- Foot of a turbomolecular pump: carries stages and bearing column, closes the vacuum, leads out gas and heat. 1,500 a year.
- Heights in mm from the underside, angles round the axis.
- Casing: seam at 125, bore 330.12, O-ring 3.55. On a 363 circle: twelve M8 from 2°, twelve 8 mm dowels at 12° and 52° of each 60°.
- First stator row: rim 307 to 318, at 140.5. The spacer ring over it centres on this piece with a lip of 318.16 bore, down to 138.
- Drag stator: 275.8 across, lower end at 63, flange 306 at 121; six M5 on 292 from 25°.
- Column: spigot 139.88, flange at 45; six M8 on 158 from 10°.
- Bottom cover: six M5 on 170. Controller: three M8 on 266 from 15°.
- Ports at 36: exhaust spigot 45.9 at 0°, its flange 152 from the axis with four M4 on 63 from 45°; purge M14 at -82°.
- Water hoop: 8 mm tube, mean diameter 342, blocks at -15° and 319°.
- Three M12 hoist eyes.
- Seized rotor: 49 kN m across the seam. Chlorine, fluorides.

Almost everything in the pump is located from this piece, so it is one 6061-T6 ring billet, turned, with ports, pockets and holes cut on a five-axis mill. Solid metal has no weld to leak, and aluminium carries heat to the water. Nickel plating protects it from the process gas.

- **Seal:** a 330 mm spigot rises above the seam with the O-ring on its side. The squeeze is (3.55 - 2.76) / 3.55 = 22%, whatever the height of the stator stack.
- **Water:** the groove for the hoop is 8.4 mm wide and lies outside that seal, so a leak cannot reach the vacuum.
- **Crash:** each dowel takes 49,000 / (12 x 0.1815) = 22.5 kN. Set 21 mm deep, it presses on the aluminium with a mean of 22,500 / (8 x 21) = 134 MPa.
- **Gas:** an 18 mm high ring channel stays open under the drag stator. The 40 mm exhaust bore breaks through its floor.
- **Purge:** an 8 mm bore runs between two column screws into the central well.

CAD program (CadQuery, mm):

```python
"""Base."""

import cadquery as cq
from math import cos, dist, radians, sin, tan

UP = (0, 0, 1)
DOWN = (0, 0, -1)
THREADS = {4: (0.7, 3.3), 5: (0.8, 4.2), 8: (1.25, 6.8), 14: (1.5, 12.5)}  # pitch, core


def polar(r, angle, z=0):
    return (round(r * cos(radians(angle)), 12), round(r * sin(radians(angle)), 12), z)


def circle_of(n, r, z, start=0):
    return [polar(r, start + 360 * k / n, z) for k in range(n)]


def section(*corners, edge=0.4, datum=0):
    """Half section (r, z), anticlockwise. Square outside corners are broken by edge."""
    points = []
    for a, b, c in zip(corners[-1:] + corners[:-1], corners, corners[1:] + corners[:1]):
        ways = [((p[0] - b[0]) / dist(p, b), (p[1] - b[1]) / dist(p, b)) for p in (a, c)]
        square = ways[0][1] * ways[1][0] - ways[0][0] * ways[1][1] > 0.99
        size = edge * square
        points += [(round(b[0] + size * u, 3), round(b[1] + size * v - datum, 3)) for u, v in ways[:2 if size else 1]]
    return points


Z_BASE = 95
Z_PORTS = 131
Z_BAND = 170
Z_WATER = 204
Z_SEAM = 220
BARREL_R = 190
WAIST_R = 162
FOOT_R = 173
EXHAUST_SEAT = 152
NOTCH_W = 84
PURGE_A = -82
PURGE_SEAT = 161
PURGE_SHANK = 20
WALL_R = 153.5
RIM_R = 159
AXIAL_GAP = 1.5
STEP = 3
SEAL_R = 165
Z_BLADES = 228
ROW_H = 6  # height of the first rotor row
Z_STATOR = Z_BLADES + ROW_H + AXIAL_GAP
WELL_R = 70
Z_COLUMN = 140
Z_DRAG = 216
DRAG_R = 138
PILLARS = circle_of(3, 133, 0, 15)
LOOP_R = 171
LOOP_D = 8
LOOP_FROM = -15
LOOP_TO = 319
BLOCK, BLOCK_H, BLOCK_FACE, BOND = 24, 2 * (Z_SEAM - Z_WATER), 189.5, 0.4
BASE_H = Z_SEAM - Z_BASE
CASING_SCREWS, DRAG_SCREWS, COLUMN_SCREWS, BOTTOM_SCREWS = (12, 181.5), (6, 146), (6, 79), (6, 85)  # count, radius
DOWEL_D = 8
DOWEL_IN = 21
DOWELS = [p for start in (12, 52) for p in circle_of(6, CASING_SCREWS[1], BASE_H, start)]
EYE_ANGLES, Z_EYES = (17, 107, 227), 186  # M12 for three lifting eyes round the centre of mass, and for stays to the frame
Z_SEAL = Z_SEAM + 6.7
BASE = section(
    (WELL_R, Z_BASE), (150, Z_BASE), (150, 100), (FOOT_R, 100), (FOOT_R, 108), (WAIST_R, 113), (WAIST_R, Z_BAND), (188, Z_BAND), (188, 183),
    (BARREL_R, 185), (BARREL_R, Z_SEAM), (SEAL_R, Z_SEAM), (SEAL_R, Z_SEAL - 2.15), (SEAL_R - 2.7, Z_SEAL - 2.15), (SEAL_R - 2.7, Z_SEAL + 2.15),
    (SEAL_R, Z_SEAL + 2.15), (SEAL_R, Z_STATOR - STEP), (RIM_R, Z_STATOR - STEP), (RIM_R, Z_STATOR), (WALL_R, Z_STATOR), (WALL_R, Z_DRAG),
    (DRAG_R, Z_DRAG), (DRAG_R, Z_COLUMN), (WELL_R, Z_COLUMN), datum=Z_BASE)
PORT_Z = Z_PORTS - Z_BASE
EXHAUST_SCREWS = circle_of(4, 31.5, 0, 45)
NOTCH_H = Z_BAND - Z_BASE


def revolved(points):
    return cq.Workplane("XZ").polyline(points).close().revolve(360, (0, 0), (0, 1))


def rounded(left, right, bottom, top, r, z, height):
    """Block with rounded upright edges."""
    return (
        cq.Workplane("XY", origin=((left + right) / 2, (bottom + top) / 2, z))
        .rect(right - left, top - bottom)
        .extrude(height)
        .edges("|Z")
        .fillet(r)
    )


def holes(places, along, d, depth, *steps, angle=140):
    """Cutters for drilled holes. Steps are (diameter, depth), widest first."""
    points, top = [(0, 0)], 0
    for width, length in (*steps, (d, depth)):
        points += [(width / 2, top), (width / 2, -length)]
        top = -length
    points.append((0, -depth - d / 2 / tan(radians(angle / 2))))
    cutter = revolved(points).val()
    normal = tuple(-c for c in along)
    return cq.Compound.makeCompound([cutter.moved(cq.Location(cq.Plane(origin=p, normal=normal))) for p in places])


def tapped(places, along, size, length, *steps):
    pitch, core = THREADS[size]
    return holes(places, along, core, length + 3 * pitch, *steps, (size, length))


base = revolved(BASE)

# outside the casing's seal, so that no water can reach the vacuum
loop_bed = (
    cq.Workplane("XY", origin=(0, 0, BASE_H))
    .circle(LOOP_R + LOOP_D / 2 + 0.2)
    .circle(LOOP_R - LOOP_D / 2 - 0.2)
    .extrude(-(BLOCK_H + LOOP_D) / 2)
)
base = base.cut(loop_bed)

for angle, bottom, top in ((LOOP_TO, -BOND, BLOCK + BOND), (LOOP_FROM, -BLOCK - BOND, BOND)):
    pocket = rounded(BLOCK_FACE - BLOCK - BOND, 200, bottom, top, 3.2, BASE_H - BLOCK_H, BLOCK_H)
    base = base.cut(pocket.rotate((0, 0, 0), (0, 0, 1), angle))

base = base.cut(rounded(EXHAUST_SEAT, 200, -NOTCH_W / 2, NOTCH_W / 2, 6.5, 0, NOTCH_H))

# screws of the casing, the drag stage, the column, the bottom and the pillars
base = (
    base.cut(holes(circle_of(*CASING_SCREWS, BASE_H, 2), DOWN, 9, Z_SEAM - Z_BAND + 1))
    .cut(tapped(circle_of(*DRAG_SCREWS, Z_DRAG - Z_BASE, 25), DOWN, 5, 10))
    .cut(tapped(circle_of(*COLUMN_SCREWS, Z_COLUMN - Z_BASE, 10), DOWN, 8, 16))
    .cut(tapped(circle_of(*BOTTOM_SCREWS, 0), UP, 5, 10))
    .cut(tapped(PILLARS, UP, 8, 20))
)

# exhaust port
exhaust = (EXHAUST_SEAT, 0, PORT_Z)
base = (
    base.cut(holes([exhaust], (-1, 0, 0), 40, 56, (46, 10.5), angle=180))
    .cut(cq.Solid.makeCone(48 / 2, 0, 48 / 2, cq.Vector(*exhaust), cq.Vector(-1, 0, 0)))
    .cut(tapped([(EXHAUST_SEAT, y, PORT_Z + z) for y, z, _ in EXHAUST_SCREWS], (-1, 0, 0), 4, 9.5))
)

# purge port
base = (
    base.cut(holes([polar(PURGE_SEAT + 2, PURGE_A, PORT_Z)], polar(-1, PURGE_A), 8, 96, (25, 2)))
    .cut(tapped([polar(PURGE_SEAT, PURGE_A, PORT_Z)], polar(-1, PURGE_A), 14, PURGE_SHANK + 3, (19, 1.5)))
)

# dowels and lifting eyes
base = base.cut(holes(DOWELS, DOWN, DOWEL_D, DOWEL_IN + 2, angle=180))
for a in EYE_ANGLES:
    base = base.cut(holes([polar(BARREL_R, a, Z_EYES - Z_BASE)], polar(-1, a), 10.2, 33, (30, 3), (12, 27)))

result = base
```
